A snake robot's camera head needs an outer tube. Tumbling, it takes 500 N on its front rim, on the −X side.

Datum: centre of the inner frame's rear face, Z forward, Y the camera's side. The frame is 99.6 mm across, stops the tube at z 4 with a 104 mm rim, and has M3 inserts at 45°, z 52, radius 46.9. The nose cone, 104 mm across, lands at z 100 with eight M3 screws on radius 45.5, the first at 22.5°, and a 2 mm lip of radius 41.1. The camera's face, 90 mm along Z by 25, stands at y 48.2, z 49.5; field 87°. A fan blows at −Y, z 57.5. The battery's front end, z 90, x −27, y 8, needs a stop. A 19 mm push-button sits at y −44, z 17, its top at y −49; fingers must reach it and flat ground must not. Three a year.

At three a year this is a PLA print, front rim down. The wall is 2 mm, four beads side by side, in thick 0.3 mm layers.

Outside it is 104 mm, flush with cone and frame. Eight bosses, 10 mm deep, take the cone's inserts and leave room for its lip. On the −X side the rim is filled between the two lowest bosses, beyond x −45, so that the blow goes into them and not into a 2 mm edge.

A rounded bezel stands out to y 55 round the camera's window, which is 78 × 14 mm and flares by 2.5 mm to clear the field. Twenty-one slots of 10 × 3 mm lie over the fan.

Four inner pads bear on the frame at the screws, with sloped ends that print without support. A shelf at z 90 stops the battery. In the print it juts out 14 mm, 6 mm above the bed, and needs support there, as does the bezel's front end. The button sits in a 22 mm well, its top 3 mm below the outline.

The model, in CadQuery:

```python
"""Head barrel."""

import math
import cadquery as cq

SCREWS = {2: (3.8, 1.5, 2.3, 4.3), 2.5: (4.5, 2, 2.8, 5), 3: (5.5, 2.5, 3.4, 6)}
INSERT_D = 4
INSERT_HOLE = 8
LEAD_IN = 0.5
PACK_L = 60
PACK_W = 30
POCKET_W = 32
BARREL_R = 52
BARREL_WALL = 2
BASE_T = 4
BARREL_END = 100
BARREL_BORE = BARREL_R - BARREL_WALL
PAD_L = 12
STRIKE_X = -45
BARREL_SCREW_Z = 52
BARREL_SCREW_GRIP = 1.9
BARREL_PAD = 47
POST_W = 11
CONE_SCREW_R = 45.5
CONE_SCREWS = 8
CONE_BOSS_L = 10
CONE_BOSS_R = 4.2
WINDOW_Z, WINDOW_SIZE, BEZEL_SIZE, BEZEL_TOP = 49.5, (78, 14), (90, 26), 55
WINDOW_FLARE = 2.5  # clears the camera's 87 degree field
VENT_XS, VENT_ZS, VENT_SIZE = (-12.5, 0, 12.5), range(40, 77, 6), (10, 3)  # over the computer's fan
TRAY_Y = -8
HEAD_PACK_Z = 30
SHELF_X = -31
STOP_Z = 17
STOP_FACE = 44
STOP_WELL_D = 22
FIN_ANGLES = (45, 135, 225, 315)


def turn(body, degrees):
    return body.rotate((0, 0, 0), (0, 0, 1), degrees)


def bore_segment(x, y, width, z, height):
    """A plate that fills the bore on the -X side of x."""
    limit = cq.Workplane("XY", origin=(x - BARREL_R / 2, y, z)).rect(BARREL_R, width).extrude(height)
    return cq.Workplane("XY", origin=(0, 0, z)).circle(BARREL_BORE + 0.5).extrude(height).intersect(limit)


side = cq.Plane(origin=(0, BEZEL_TOP, WINDOW_Z), xDir=(0, 0, 1), normal=(0, 1, 0))
barrel = (
    cq.Workplane("XY", origin=(0, 0, BASE_T))
    .circle(BARREL_R)
    .extrude(BARREL_END - BASE_T)
    .union(cq.Workplane(side).slot2D(*BEZEL_SIZE).extrude(-8))
    .faces(">Y")
    .edges()
    .fillet(2.4)
)
bore = (
    cq.Workplane("XZ")
    .polyline([(0, BASE_T), (BARREL_BORE + LEAD_IN, BASE_T), (BARREL_BORE, BASE_T + LEAD_IN), (BARREL_BORE, BARREL_END), (0, BARREL_END)])
    .close()
    .revolve(360, (0, 0, 0), (0, 1, 0))
)
barrel = barrel.cut(bore)
barrel = barrel.cut(cq.Workplane(side).slot2D(*WINDOW_SIZE).extrude(-10))
flare = cq.Workplane(side).slot2D(*[size + 2 * WINDOW_FLARE for size in WINDOW_SIZE]).extrude(-WINDOW_FLARE, taper=45)
barrel = barrel.cut(flare)

# Bosses for the cone's screws
boss = (
    cq.Workplane("XY", origin=(0, 0, BARREL_END))
    .moveTo(BARREL_BORE + 1, -CONE_BOSS_R)
    .lineTo(CONE_SCREW_R, -CONE_BOSS_R)
    .threePointArc((CONE_SCREW_R - CONE_BOSS_R, 0), (CONE_SCREW_R, CONE_BOSS_R))
    .lineTo(BARREL_BORE + 1, CONE_BOSS_R)
    .close()
    .extrude(-CONE_BOSS_L)
)
for i in range(CONE_SCREWS):
    barrel = barrel.union(turn(boss, (i + 0.5) * 360 / CONE_SCREWS))

# The rim is filled between the two lowest bosses, and leads the ground's blows into them
barrel = barrel.union(bore_segment(STRIKE_X, 0, BARREL_R, BARREL_END - CONE_BOSS_L, CONE_BOSS_L))

# A shelf stops the battery's front end
barrel = barrel.union(bore_segment(SHELF_X, TRAY_Y + POCKET_W / 2, PACK_W - 6, HEAD_PACK_Z + PACK_L, BASE_T))

inserts = (
    cq.Workplane("XY", origin=(0, 0, BARREL_END))
    .polarArray(CONE_SCREW_R, 180 / CONE_SCREWS, 360, CONE_SCREWS)
    .circle(INSERT_D / 2)
    .extrude(-INSERT_HOLE)
)
barrel = barrel.cut(inserts)

# Four pads bear on the inner frame at its inserts
high = BARREL_BORE + 0.7 - BARREL_PAD
pad = (
    cq.Workplane("XZ", origin=(BARREL_PAD, 0, BARREL_SCREW_Z - PAD_L / 2))
    .polyline([(0, 0), (high, 0), (high, PAD_L + 2 * high), (0, PAD_L)])
    .close()
    .extrude(POST_W / 2, both=True)
)
for a in FIN_ANGLES:
    barrel = barrel.union(turn(pad, a))

# A clearance hole under each seat and a counterbore over it
seat = cq.Workplane("YZ", origin=(BARREL_PAD + BARREL_SCREW_GRIP, 0, BARREL_SCREW_Z))
clearance = seat.circle(SCREWS[3][2] / 2).extrude(-6)
counterbore = seat.circle(SCREWS[3][3] / 2).extrude(6)
for a in FIN_ANGLES:
    barrel = barrel.cut(turn(clearance, a)).cut(turn(counterbore, a))

vents = (
    cq.Workplane("XZ", origin=(0, -BARREL_R - 1, 0))
    .pushPoints([(x, z) for x in VENT_XS for z in VENT_ZS])
    .slot2D(*VENT_SIZE)
    .extrude(-8)
)
barrel = barrel.cut(vents)

stop_well = cq.Workplane("XZ", origin=(0, -STOP_FACE, STOP_Z)).circle(STOP_WELL_D / 2).extrude(BARREL_R - STOP_FACE + 1)
barrel = barrel.cut(stop_well)

result = barrel
```
